- The handle of a syringe clamp: the user takes it between finger and thumb, lifts the clamp up to 30 mm and swings it aside.
- It also holds the clamp's flat bar down on its post, for good.
- Interface: an M4 stud that stands 6 mm out of the bar's top face. The bar is 24 mm wide and ends 7.5 mm behind the stud.
- Lifting force: up to 17 N, against a spring, often with wet gloves.
- At most 15 mm high above the bar.
- 400 are needed each year.

This knob is pulled far more than it is turned, so it needs an edge to lift by. I give it a 20 mm grip on a 12 mm neck: the rim overhangs by 4 mm, and the neck's 4 mm of height lets fingertips in under it. The grip is 7 mm high, for 11 mm in all.

A diamond knurl, 0.2 mm deep, keeps wet gloves from slipping, and 0.7 mm chamfers take the sharp ends off it.

The neck's flat end clamps the bar. The thread is 7 mm deep for 6 mm of stud, so the neck seats before the stud bottoms, and it is blind, so nothing leaks in from above. Thread locker keeps it there.

It is turned, knurled and tapped from 6061 bar in one holding, parted, faced and anodised. 17 N is nothing for an M4 thread in aluminium.

The part in CadQuery (millimetres):

```python
"""Clamp knob."""

import cadquery as cq

PITCH = {3: 0.5, 4: 0.7, 5: 0.8, 6: 1.0}
GRIP_D, GRIP_H, NECK_D, NECK_H, GRIP_THREAD = 20, 7, 12, 4, 7
KNURL_COUNT, KNURL_ANGLE, KNURL_DEPTH = 40, 30, 0.2


def drill_depth(size, thread):
    return thread + 2.5 * PITCH[size]


def tapped_hole(body, size, thread):
    body = body.faces("<Z").workplane(origin=(0, 0, 0)).cskHole(size, size + 0.2, 90, depth=thread)
    return body.faces("<Z").workplane(origin=(0, 0, 0)).hole(size - PITCH[size], drill_depth(size, thread))


knob = (
    cq.Workplane("XY", origin=(0, 0, NECK_H))
    .circle(GRIP_D / 2)
    .extrude(GRIP_H)
    .edges("%CIRCLE")
    .chamfer(0.7)
    .union(cq.Workplane("XY").circle(NECK_D / 2).extrude(NECK_H))
)

for hand in (-1, 1):  # diamond knurl
    groove = (
        cq.Workplane("XY")
        .box(1, 1, GRIP_H + 2, centered=(False, False, True))
        .rotate((0, 0, 0), (0, 0, 1), -45)
        .rotate((0, 0, 0), (1, 0, 0), hand * KNURL_ANGLE)
        .val()
    )
    grooves = (
        cq.Workplane("XY", origin=(0, 0, NECK_H + GRIP_H / 2))
        .polarArray(GRIP_D / 2 - KNURL_DEPTH, 0, 360, KNURL_COUNT)
        .eachpoint(lambda loc: groove.moved(loc), True)
    )
    knob = knob.cut(grooves)

knob = tapped_hole(knob, 4, GRIP_THREAD)

result = knob
```
